The floor of a small indoor robot, which carries all its other parts. Datum: middle of the front edge; x across, y rearward, mm.

- Walls, 4 thick, stand on it: outer faces x ±53, y 69 to 179.5; rear wall y 174 to 178.
- A post, 12.2 × 10 with corners cut 2.5, passes through at (0, 12.15). It brings 5 N from 81 above.
- Flush M3 screws from above: (±31.2, 103.5), (±31.2, 117.5), (31, 53), (47, 53).
- M2.5 studs, 5 long: (-11.5, 30.5), (-16, 59), (-44, 66), (-16, 122), (-22, 168), (23, 168), (-6, 61.5), (43, 61.5), (-6, 119.5), (43, 119.5).
- M2.5 screws: (12, 42), (28, 42), (0, 82), (0, 118).
- Underneath, a 12 × 1 strap, 43 wide, crosses (0, 100). A 25 × 1 camera board rises 2.5 at (39, 31.5).
- Six leads pass at (33, 151), a flat cable at (12, 54).
- Tyres begin at x ±56.5. Keep weight behind y 130 low.
- One a year.

One flat piece with pockets on both faces suits a router, so I cut it from 5 mm PVC board, 110 × 182 mm. That leaves 1.5 mm to each tyre.

The walls stand in grooves 2 mm deep and 4.3 mm wide, which locate them for glue. The post gets a through mortise with 0.1 mm a side. Its corner radius of 3.3 mm suits the cutter and clears the post's cut corners.

Ahead of the walls, which stiffen the rest, the weakest section is at the flat cable's slot. Slot and countersinks leave about 77 mm of width, or 320 mm³. 5 N × 81 mm = 405 N mm gives 1.3 MPa there, which is low for PVC.

The studs screw into M2.5 threads through the full 5 mm. From below, a 1.5 mm recess passes the strap and a 3 mm pocket takes the camera's edge. A 64 × 30 mm pocket, 3 mm deep, takes weight off the tail.

The part in CadQuery (millimetres):

```python
"""Lower deck."""

import cadquery as cq

DECK_W = 110
DECK_L = 182
DECK_T = 5
DECK_R = 1
THIN_T = 4  # upper deck, walls and nose plate
PLAY = 0.1  # a side, for the glue in a housing
SHEET_PLAY = 0.15  # a side, where a groove takes the sheet's own thickness
LEAD_IN = 0.4
CUTTER_R = 1.7  # inside corners of grooves
GROOVE_DEPTH = 2
GROOVE_RUN = 1.2  # a groove's round end past its wall
WALL_X = 53  # outer face of the side walls
WALL_FRONT = 69
WALL_BACK = 179.5
REAR_Y = 174  # inner face of the rear wall
WINDOW_R = 4
TAIL_POCKET = (64, 30, 3)  # under the control board; takes weight off the overhang behind the axle
TAIL_POCKET_AT = (-10, 146)
PAN_Y = 18
AXLE_Y = 130
TYRE_X = 56.5  # inner side, 1.5 clear of the deck
HUB_OUT = 2.5  # the socket's mouth stands out of the tyre's inner side
HUB_BORE = 8
TT_T = 18.8
TT_OUT = 9
MOTOR_X = TYRE_X - HUB_OUT + HUB_BORE - TT_OUT - TT_T  # the side that is screwed on
BLOCK_T = 6
BLOCK_BACK = 19.5  # its middle before the axle
BLOCK_PITCH = 14
SERVO_L = 22.8
SERVO_W = 12.2
SERVO_EARS = 32.3
SERVO_NOSE = 6.1
SERVO_EAR_TIP = SERVO_NOSE + (SERVO_EARS - SERVO_L) / 2
MOUNT_FRONT = PAN_Y - SERVO_EAR_TIP
POST = (SERVO_W, 10)
POST_Y = MOUNT_FRONT + POST[1] / 2
MORTISE_R = 3.3
HOLDER_Y = 100
HOLDER_PITCH = 36
STRAP_WAY = (52, 14, 1.5)
BOARD_HOLES = [(-11.5, 30.5), (-16, 59), (-44, 66), (-16, 122), (-22, 168), (23, 168)]
PI_CORNER = (-9.5, 123)  # Raspberry Pi 3 B+; the deck is clear for 26 behind its memory card
PI_HOLES = [(x, y) for x in (3.5, 61.5) for y in (3.5, 52.5)]
CHARGER_AT = (23.5, 39.5)
CHARGER_HOLES = [(-11.5, 2.5), (4.5, 2.5)]
WIRE_SLOT = (9, 15)  # motor and battery leads
WIRE_SLOT_AT = (33, 151)
RIBBON_SLOT = (20, 4)  # the camera's flat cable
RIBBON_SLOT_AT = (12, 54)
CAMERA_X = 39
CAMERA = (25, 24, 1)
CAMERA_SPACER = 3
CAMERA_POCKET = (28, 4, 3)  # its upper edge stands in the deck, so that neither board nor cable hangs below the motor blocks
BRACKET_Y = 35
BRACKET_SCREW_Y = 18
BRACKET_PITCH = 16
M3_CLEAR, M3_SINK = 3.4, 6.72  # ISO 10642
SIDES = (-1, 1)
BLOCK_SCREWS = [(a * (MOTOR_X - BLOCK_T / 2), AXLE_Y - BLOCK_BACK + b * BLOCK_PITCH / 2) for a in SIDES for b in SIDES]
BRACKET_SCREWS = [(CAMERA_X + side * BRACKET_PITCH / 2, BRACKET_Y + BRACKET_SCREW_Y) for side in SIDES]
HOLDER_SCREWS = [(0, HOLDER_Y + side * HOLDER_PITCH / 2) for side in SIDES]
PI_SCREWS = [(PI_CORNER[0] + y, PI_CORNER[1] - x) for x, y in PI_HOLES]
CHARGER_SCREWS = [(CHARGER_AT[0] + x, CHARGER_AT[1] + y) for x, y in CHARGER_HOLES]
DECK_THREADS = BOARD_HOLES + PI_SCREWS + CHARGER_SCREWS + HOLDER_SCREWS
CAMERA_POCKET_AT = (CAMERA_X, BRACKET_Y - CAMERA_SPACER - CAMERA[2] / 2)


def rounded_block(x_size, y_size, height, radius, at):
    """A block with round upright edges, standing on the point at."""
    return cq.Workplane("XY", origin=at).rect(x_size, y_size).extrude(height).edges("|Z").fillet(radius)


def wall_grooves():
    """The housings of the three walls."""
    width = THIN_T + 2 * SHEET_PLAY
    floor = DECK_T - GROOVE_DEPTH
    grooves = (
        cq.Workplane("XY", origin=(0, REAR_Y + THIN_T / 2, floor))
        .rect(2 * WALL_X - THIN_T, width)
        .extrude(GROOVE_DEPTH)
    )
    for side in SIDES:
        at = (side * (WALL_X - THIN_T / 2), (WALL_FRONT + WALL_BACK) / 2, floor)
        length = WALL_BACK - WALL_FRONT + 2 * GROOVE_RUN
        grooves = grooves.union(rounded_block(width, length, GROOVE_DEPTH, CUTTER_R, at))
    return grooves


def mouth(body):
    """The edges round the openings in a piece's top face."""
    return [edge for wire in body.faces(">Z").val().innerWires() for edge in wire.Edges()]


def mortise():
    """Takes the servo mount's post."""
    return rounded_block(POST[0] + 2 * PLAY, POST[1] + 2 * PLAY, DECK_T, MORTISE_R, (0, POST_Y, 0))


deck = (
    rounded_block(DECK_W, DECK_L, DECK_T, DECK_R, (0, DECK_L / 2, 0))
    .cut(wall_grooves())
    .cut(mortise())
)
deck = deck.newObject(mouth(deck)).chamfer(LEAD_IN)

deck = deck.cut(rounded_block(*TAIL_POCKET, WINDOW_R, (*TAIL_POCKET_AT, DECK_T - TAIL_POCKET[2])))
deck = deck.cut(
    cq.Workplane("XY", origin=(*WIRE_SLOT_AT, 0)).slot2D(WIRE_SLOT[1], WIRE_SLOT[0], 90).extrude(DECK_T)
)
deck = deck.cut(cq.Workplane("XY", origin=(*RIBBON_SLOT_AT, 0)).slot2D(*RIBBON_SLOT).extrude(DECK_T))
# the battery strap passes over the holder
deck = deck.cut(rounded_block(*STRAP_WAY, CUTTER_R, (0, HOLDER_Y, 0)))
deck = deck.cut(rounded_block(*CAMERA_POCKET, CUTTER_R, (*CAMERA_POCKET_AT, 0)))

top = cq.Workplane("XY", origin=(0, 0, DECK_T))
deck = deck.copyWorkplane(top).pushPoints(BLOCK_SCREWS + BRACKET_SCREWS).cskHole(M3_CLEAR, M3_SINK, 90)
deck = deck.copyWorkplane(top).pushPoints(DECK_THREADS).hole(2.5)  # tapped M2.5

result = deck
```
